The cover of an outdoor fibre splice closure slides over the splices and seals on a base; 4,000 are made a year. Heights are from the base's lip, which is 146 mm in radius. A step of 141.5 mm radius rises 7 mm from it, with an O-ring groove in its top from radius 129 to 139.4 mm. A clamp with 20° flanks grips both flanges and leaves 9 mm at the rim for this part and its gap. The contents reach 119 mm radius up to 540 mm, 110 mm radius at 661 mm, and end at 665 mm. The cover hangs from M12 bolts or is strapped to a pole, and the closure weighs up to 8 kg. It must stand 0.6 bar inside in a leak test, 2 m of water outside, sunlight, and -40 to +65 °C. It may be 770 mm high.

Cold, sun and knocks point to a UV-stabilised impact copolymer of polypropylene. I injection mould it in a split cavity over one long core, with the sprue on the crown. The body tapers from 132 to 126 mm radius, about 0.55° of draft for the core, and is 685 mm high.

In the 4 mm wall, 0.6 bar gives only 0.06 × 130 / 4 ≈ 2 MPa. The crown works harder: taken as a flat plate of 84 mm radius, clamped at its edge, it would see about 20 MPa, so I bulge it slightly. Seventeen hoop ribs, 5 mm high, stiffen the wall against water outside. Two bands have lower ribs and seat the pole straps.

At the rim, the shoulder lands on the step beside the O-ring and sets its squeeze. The skirt clears the step by 1 mm and the lip by 0.5 mm, so it never stops the dome first. Two lugs with 13 mm holes take the M12 bolts.

The model, in CadQuery:

```python
"""Dome. Z = 0 is the skirt's lower edge, 0.5 mm above the base's lip once the dome is seated."""

from math import cos, radians, sin, tan
import cadquery as cq

flange_r = 146
dome_lip = 8.5
skirt_gap, skirt_play = 0.5, 1  # the dome stops on the lands beside the O-ring, with its skirt clear
wedge_angle = 20  # backs of both flanges, flanks of the clamp
dome_wedge_r = 136.5
step_r, step_h = 141.5, 7
dome_r, dome_top_r, dome_h = 132, 126, 685
dome_corner_z, dome_corner_r, shell = 639, 42, 4
crown_r = 12  # flat for the sprue
rib_pitch, rib_h, band_rib_h, band_w = 34, 5, 2.5, 48
rib_groups = ((32, 3), (148, 11), (536, 3))  # first rib, count
long_ribs, long_rib_h, long_band_h = 4, 4.4, 1.8
hanger_zs, hanger_r, hanger_tip_r = (199, 437), 148, 162
hanger_t, hanger_hole = 4.5, 13  # for M12 bolts, ISO 273 fine

slope = tan(radians(wedge_angle))
root_z = dome_lip + (flange_r - dome_wedge_r) * slope
bore, rebate = step_r + skirt_play, step_h - skirt_gap
radius = lambda z: dome_r + (dome_top_r - dome_r) * (z - root_z) / (dome_corner_z - root_z)
hoops = [(first + k * rib_pitch, rib_h) for first, count in rib_groups for k in range(count)]
top_hoop_z = hoops[-1][0]
bands = [first - band_w for first, _ in rib_groups[1:]]  # seats for pole straps
hoops += [(z + k * band_w / 3, band_rib_h) for z in bands for k in (1, 2)]


def crown(inset):
    """Profile from the axis over the crown and round the corner to the wall."""
    r = dome_corner_r - inset
    corner = lambda a: (
        dome_top_r - dome_corner_r + r * cos(radians(a)),
        dome_corner_z + r * sin(radians(a)),
    )
    return (
        cq.Workplane("XZ")
        .moveTo(0, dome_h - inset)
        .lineTo(crown_r, dome_h - inset)
        .tangentArcPoint(corner(84.5), relative=False)
        .threePointArc(corner(42), corner(0))
    )


outside = (
    crown(0)
    .lineTo(dome_r, root_z)
    .lineTo(dome_wedge_r, root_z - 0.1)
    .lineTo(flange_r, dome_lip)
    .lineTo(flange_r, 0)
    .lineTo(0, 0)
    .close()
    .revolve(360, (0, 0), (0, 1))
)
inside = (
    crown(shell)
    .lineTo(dome_r - shell, rebate)
    .lineTo(bore - 1, rebate)
    .lineTo(bore, rebate - 1)
    .lineTo(bore + 0.1, 1.5)
    .lineTo(bore + 0.8, 0)
    .lineTo(0, 0)
    .close()
    .revolve(360, (0, 0), (0, 1))
)
dome = outside.cut(inside)

for z, h in hoops:
    section = [(0, -1.9), (h, -1.3), (h + 1, -0.6), (h + 1, 0.6), (h, 1.3), (0, 1.9)]
    hoop = (
        cq.Workplane("XZ")
        .polyline([(radius(z) - 1 + x, z + y) for x, y in section])
        .close()
        .revolve(360, (0, 0), (0, 1))
    )
    dome = dome.union(hoop)

# Lengthwise ribs, lowered across the bands, run out on the shoulder; the one at +X ends at the top hoop
ends = (rib_groups[0][0], bands[0], bands[0] + band_w, bands[1], bands[1] + band_w, dome_corner_z - 8)
points = [(radius(ends[0]) - 2.5, ends[0])]
for z0, z1, h in zip(ends, ends[1:], (long_rib_h, long_band_h) * 3):
    points += [(radius(z0) + h, z0), (radius(z1) + h, z1 - 0.5)]
points += [
    (dome_top_r - 3, dome_corner_z + 14),
    (dome_top_r - 5, dome_corner_z + 14),
    (radius(ends[-1]) - 2.5, ends[-1]),
]
rib = cq.Workplane("XZ").polyline(points).close().extrude(1.5, both=True)
below_top_hoop = cq.Workplane("XY").rect(2 * flange_r, 2 * flange_r).extrude(top_hoop_z)
dome = dome.union(rib.intersect(below_top_hoop))
for k in range(1, long_ribs):
    dome = dome.union(rib.rotate((0, 0, 0), (0, 0, 1), k * 360 / long_ribs))

# Hanger lugs
for z in hanger_zs:
    root, half = radius(z), 1.5 * rib_pitch + 2.5
    lug = (
        cq.Workplane("XZ")
        .polyline([
            (root - 2, z - half),
            (root + 6, z - half),
            (hanger_tip_r, z - 20),
            (hanger_tip_r, z + 20),
            (root + 6, z + half),
            (root - 2, z + half),
        ])
        .close()
        .moveTo(hanger_r, z)
        .circle(hanger_hole / 2)
        .extrude(hanger_t / 2, both=True)
        .edges("|Y and >X")
        .fillet(10)
    )
    dome = dome.union(lug)

result = dome
```
